In an air lift, a 50 mm ram hangs out of a cylinder barrel of 70 mm bore and 72.5 mm outside; this piece closes the barrel's foot and guides the ram. Heights are from its own foot, where a spacer tube of 70 mm diameter enters by 4 mm. The barrel begins at 109. All this stands in a square steel tube, 74 to 76 mm inside, whose 2.5 mm back wall has four 6.6 mm screw holes, 26 to each side at heights 14 and 62, and two 20 mm openings, 16 to each side at 98, for a G1/4 and a G1/8 valve. The ram pushes sideways with 1.7 kN, air at up to 0.55 MPa pushes down with 1,040 N, and the ram must slide almost without friction. Twenty a year.

Guide, seal and barrel must share one axis, so I turn the piece from 6061 bar and cut the bush seat and seal groove in one chucking. A ball bush of 50 x 62 x 70 takes the 1.7 kN with little drag. Above it lies a U-cup seal, and above that the bore opens to 54 mm, so that air from the ports can pass round the ram.

A 69.9 mm spigot with an O-ring enters the barrel, which stands on the shoulder at 109.

Four flats are then milled. The back one goes against the tube's wall, where four M6 screws hold the gland and line up its ports. The other three stand 36 mm from the axis and stay clear of the tube, whose inside is too rough to fit. That leaves 5 mm beside the bush, but only 0.9 mm round the spacer's seat, which merely locates.

The part in build123d (millimetres):

```python
"""Gland."""

from collections import namedtuple
from itertools import accumulate
from build123d import *

UP = (0, 0, 1)
FORE = (1, 0, 0)
FROM_FLOOR = (Align.CENTER, Align.CENTER, Align.MIN)
COARSE = {4: 0.7, 5: 0.8, 6: 1, 8: 1.25, 10: 1.5, 12: 1.75, 16: 2}
SEAT_TIGHT = 0.03
G1_8 = (9.7, 0.907)
G1_4 = (13.2, 1.337)
Turned = namedtuple("Turned", "outside inside grooves recesses threads chamfer fillets", defaults=((), (), (), (), 1, ()))
Bore = namedtuple("Bore", "at along d depth kind pitch sink", defaults=("drilled", None, 0))


def height(piece, steps=None):
    return sum(length for _, length in piece.outside[:steps])


HOUSING_W, HOUSING_WALL = 80, 2.5
BACK = -HOUSING_W / 2
RAM_D = 50
BORE_D = 70
BALL_BUSH = (RAM_D, 62, 70)  # KH5070
BUSH_SEAT = (BALL_BUSH[1] - SEAT_TIGHT, BALL_BUSH[2])
ROD_SEAL = (RAM_D, 60, 7)
SPACER_D = 70
SPACER_SEAT = 4
GLAND = Turned([(100, 109), (BORE_D - 0.1, 14)], [(SPACER_D + 0.2, SPACER_SEAT), BUSH_SEAT, (RAM_D + 0.6, 15), (54, 34)], [(66, 115, 3.4)], [(ROD_SEAL[1], 77, 7.4)], chamfer=0.5)
GLAND_BACK, GLAND_HALF = BACK + HOUSING_WALL, 36  # its back is bolted to the housing's wall, and its three other flats stand clear
GLAND_PORT = 98
PORT_Y = 16
GLAND_SCREWS = [(side * 26, z) for z in (14, 62) for side in (-1, 1)]
GLAND_PORTS = [Bore((GLAND_BACK, y, GLAND_PORT), FORE, d, 24, "tapped", pitch) for y, (d, pitch) in ((PORT_Y, G1_4), (-PORT_Y, G1_8))]
GLAND_HOLES = [Bore((GLAND_BACK, y, z), FORE, 6, 11, "blind") for y, z in GLAND_SCREWS]


def facing(origin, z_dir, x_dir=None):
    """A place whose z points along z_dir."""
    return Location(Plane(origin, x_dir or (FORE if abs(z_dir[2]) == 1 else UP), z_dir))


def stepped(steps, chamfer, sense=1):
    """The corners (diameter, z) of a stepped contour, outside (sense 1) or inside (-1), with its proud edges chamfered."""
    tops, points = list(accumulate(length for _, length in steps)), []
    for k, (d, length) in enumerate(steps):
        for z, other, inward in ((tops[k] - length, k - 1, 1), (tops[k], k + 1, -1)):
            drop = sense * (d - steps[other][0]) / 2 if 0 <= other < len(steps) else 2 * chamfer
            c = min(chamfer, drop / 2) if drop > 0.2 and d else 0
            points += [(d - 2 * sense * c, z), (d, z + inward * c)][::inward] if c else [(d, z)]
    return points


def half_section(piece):
    inside = stepped(piece.inside or [(0, height(piece))], piece.chamfer, -1)
    with BuildSketch(Plane.XZ) as section:
        Polygon(*[(d / 2, z) for d, z in stepped(piece.outside, piece.chamfer) + inside[::-1]], align=None)
        for d, z, radius in piece.fillets:
            fillet(section.vertices().sort_by_distance((d / 2, z, 0))[0], radius)
        for d, z, width in piece.grooves:
            with Locations((d / 2, z)):
                Rectangle(d, width, align=Align.MIN, mode=Mode.SUBTRACT)
        for d, z, width in piece.recesses:
            with Locations((0, z)):
                Rectangle(d / 2, width, align=Align.MIN, mode=Mode.SUBTRACT)
    return section.sketch


def rod(at, along, d, length, mode=Mode.ADD):
    with Locations(facing(at, along)):
        Cylinder(d / 2, length, align=FROM_FLOOR, mode=mode)


def block(x, y, z, mode=Mode.ADD):
    with Locations((x[0], y[0], z[0])):
        Box(x[1] - x[0], y[1] - y[0], z[1] - z[0], align=Align.MIN, mode=mode)


def pitch_of(hole):
    return hole.pitch or COARSE[hole.d]


def core_of(hole):
    """Tap drill and its depth."""
    return round(hole.d - pitch_of(hole) + 0.01, 1), hole.depth + (3 * pitch_of(hole) if hole.kind == "blind" else 0)


def bore(holes):
    for hole in holes:
        rod(hole.at, hole.along, hole.d, hole.depth, Mode.SUBTRACT)
        if hole.kind == "blind":
            rod(hole.at, hole.along, *core_of(hole), Mode.SUBTRACT)
        if hole.sink:
            with Locations(facing(hole.at, hole.along)):
                Cone(hole.sink / 2, 0, hole.sink / 2, align=FROM_FLOOR, mode=Mode.SUBTRACT)


with BuildPart() as gland:
    revolve(half_section(GLAND), Axis.Z)
    block((GLAND_BACK, GLAND_HALF), (-GLAND_HALF, GLAND_HALF), (0, height(GLAND)), Mode.INTERSECT)
    bore(GLAND_PORTS + GLAND_HOLES)

result = gland.part
```
